Rejected brackets re-enter a vibrating bowl through a low window in its wall. This part keeps the heap in the bowl, which creeps clockwise, from blocking that window. Angles run from the bowl's +x axis, negative clockwise; heights are above the bench.

- Bowl wall: inside radius 197.1 mm. Window from -148° to -200°.
- Floor: 275.5 mm at the wall, 279.4 at radius 165, then rising inward at 14°.
- A track overhead, 1.9 mm thick, reaches in to radius 165. Its top at the wall is 299.2 mm at -100° and climbs 55 mm a turn clockwise; it rises inward at 7°.
- Brackets are 40 × 17 × 14 mm. Returning ones need a lane at least 25 mm wide.
- No edge may face the feed, and no slit under the track may catch a bracket.
- The heap weighs up to 5 kg. 120 a year.

A curved wall that leaves the bowl's wall ahead of the window turns the heap inward without stopping it. It starts at -100° and swings in on a radius of about 177 mm to a tip at radius 141.5, -225°, which is 25° past the window. Behind it the lane is 27 mm wide where the window starts and 50 where it ends, so it widens along the feed and does not jam.

The lower edge follows the floor. The upper edge follows the track's underside, which leaves no slit, and then rises to the tip, about 38 mm above the floor.

I use 1.9 mm stainless 304, laser cut flat and rolled: it resists wear from steel brackets and welds to the bowl. The root is ground to a bevel against the wall, then welded and blended, so the heap meets no step.

The model, in CadQuery:

```python
"""Baffle. Steers the heap away from the return window. Its root is bevelled to the wall, welded and blended.

The origin is on the bowl's axis, at the floor's height at the wall: z = 0 is 275.5 mm above the bench.
"""

import math
import cadquery as cq

SHEET = 1.9
ROOT_GAP = 0.05
WALL_IN = 197.1
WALL_R = WALL_IN + SHEET
FLOOR_Z, FLOOR_SLOPE, FLOOR_CROWN_R = 275.5, 14, 15  # steep enough for the last parts to slide out to the track
TRACK_R, TRACK_W, TRACK_PITCH, TRACK_BANK = WALL_IN - ROOT_GAP, 32, 55, 7
TRACK_START, PICK_UP_START, PICK_UP_PITCH, PICK_UP_LET_IN, PICK_UP_Z = -100, -10, 96, 10, FLOOR_Z - 0.3
PICK_UP_W = 31.75  # it rises past the floor's edge
BAFFLE_POINTS, BAFFLE_TOP, BAFFLE_FEATHER = ((TRACK_R - 0.25, 260), (150, 176), (141.5, 135)), (294, 324), 4
BAFFLE_CONTACTS = (4, 30, 56)  # degrees from its root at which its top edge meets the track's underside


def polar(r, angle, centre=(0, 0)):
    return (centre[0] + r * math.cos(math.radians(angle)), centre[1] + r * math.sin(math.radians(angle)))


def bearing(point, centre=(0, 0)):
    return math.degrees(math.atan2(point[1] - centre[1], point[0] - centre[0]))


def arc_through(*places):
    """Centre, radius and end angles of the arc through three places, each a radius and an angle."""
    arc = cq.Edge.makeThreePointArc(*[cq.Vector(*polar(*p)) for p in places])
    centre = (arc.arcCenter().x, arc.arcCenter().y)
    return centre, arc.radius(), [bearing(polar(*p), centre) % 360 for p in places[::2]]


def facing(angle, r=0, z=0, centre=(0, 0)):
    """An upright plane that looks outward: x anticlockwise, y up."""
    return cq.Plane(origin=(*polar(r, angle, centre), z), xDir=(*polar(1, angle + 90), 0), normal=(*polar(1, angle), 0))


class Lane:
    """A strip that is rolled on edge, falls outward by its bank and runs clockwise. r and z place its upper outer edge at the start."""

    def __init__(self, r, z, width, bank, start, pitch=0):
        self.r, self.z, self.width, self.bank, self.start, self.pitch = r, z, width, bank, start, pitch

    @property
    def inner(self):
        return self.r - self.width * math.cos(math.radians(self.bank))

    def top(self, r, angle):
        return self.z + self.pitch * (self.start - angle) / 360 + (self.r - r) * math.tan(math.radians(self.bank))

    def underside(self, r, angle):
        return self.top(r, angle) - SHEET / math.cos(math.radians(self.bank))


FLOOR_RING = Lane(TRACK_R, FLOOR_Z, TRACK_W, TRACK_BANK, PICK_UP_START - PICK_UP_LET_IN)
PICK_UP = Lane(TRACK_R, PICK_UP_Z, PICK_UP_W, TRACK_BANK, PICK_UP_START, PICK_UP_PITCH)
TRACK = Lane(TRACK_R, PICK_UP.top(TRACK_R, TRACK_START), TRACK_W, TRACK_BANK, TRACK_START, TRACK_PITCH)
FLOOR_R = FLOOR_RING.inner - ROOT_GAP
FLOOR_EDGE_Z = FLOOR_RING.top(FLOOR_R, 0)
BAFFLE_CENTRE, BAFFLE_R, BAFFLE_ANGLES = arc_through(*BAFFLE_POINTS)
BAFFLE_ROOT = facing(BAFFLE_POINTS[0][1] - BAFFLE_FEATHER / 2, TRACK_R * math.cos(math.radians(BAFFLE_FEATHER / 2)) + 0.03)


def sector(inner, outer, start, end, low, high, centre=(0, 0)):
    """Part of a ring, between two heights."""
    middle = (start + end) / 2
    return (
        cq.Workplane("XY", origin=(0, 0, low))
        .moveTo(*polar(inner, start, centre))
        .threePointArc(polar(inner, middle, centre), polar(inner, end, centre))
        .lineTo(*polar(outer, end, centre))
        .threePointArc(polar(outer, middle, centre), polar(outer, start, centre))
        .close()
        .extrude(high - low)
    )


def floor_section():
    """The top of half the conical floor, as it lies inside the floor ring."""
    edge = (FLOOR_R, FLOOR_EDGE_Z - FLOOR_Z)
    crown = edge[1] + (FLOOR_R - FLOOR_CROWN_R) * math.tan(math.radians(FLOOR_SLOPE))
    return (FLOOR_CROWN_R, crown), edge


def baffle_top(angle):
    """A point of the inner face's top edge, where the outer face touches the track's underside."""
    inner, outer = (polar(r, BAFFLE_ANGLES[0] - angle, BAFFLE_CENTRE) for r in (BAFFLE_R, BAFFLE_R + SHEET))
    return cq.Vector(*inner, TRACK.underside(math.hypot(*outer), bearing(outer)) - FLOOR_Z - 2 * ROOT_GAP)


def baffle_blank():
    (start, end), (low, high) = BAFFLE_ANGLES, (z - FLOOR_Z for z in BAFFLE_TOP)
    half = (BAFFLE_R + SHEET) * math.sin(math.radians(start - end) / 2) + 0.5
    first, middle, last = map(baffle_top, BAFFLE_CONTACTS)
    floor = (
        cq.Workplane("XZ")
        .polyline([*floor_section(), (WALL_R, FLOOR_RING.top(WALL_R, 0) - FLOOR_Z), (WALL_R, -TRACK_W), (FLOOR_CROWN_R, -TRACK_W)])
        .close()
        .revolve(360, (0, 0, 0), (0, 1, 0))
    )
    # the top edge follows the track, leaving no slit, and then rises to the tip
    above_track = (
        cq.Workplane(cq.Plane(origin=first, normal=(last - first).cross(middle - first)))
        .rect(6 * BAFFLE_R, 6 * BAFFLE_R)
        .extrude(2 * BAFFLE_R)
    )
    above = (
        cq.Workplane(facing((start + end) / 2, BAFFLE_R, 0, BAFFLE_CENTRE))
        .polyline([(half, low), (-half, high), (half, high)])
        .close()
        .extrude(BAFFLE_R, both=True)
        .intersect(above_track)
    )
    fitted = sector(BAFFLE_R, BAFFLE_R + SHEET, start, end, -1, high, BAFFLE_CENTRE).cut(floor).cut(above)
    # cut square to the sheet
    inner_face = fitted.faces("%CYLINDER").faces(">X").val()
    return cq.Workplane(obj=cq.Solid.makeSolid(inner_face.thicken(-SHEET).Shells()[0]))


beyond_root = cq.Workplane(BAFFLE_ROOT).rect(2 * WALL_R, 2 * WALL_R).extrude(WALL_R)
result = baffle_blank().cut(beyond_root)
```
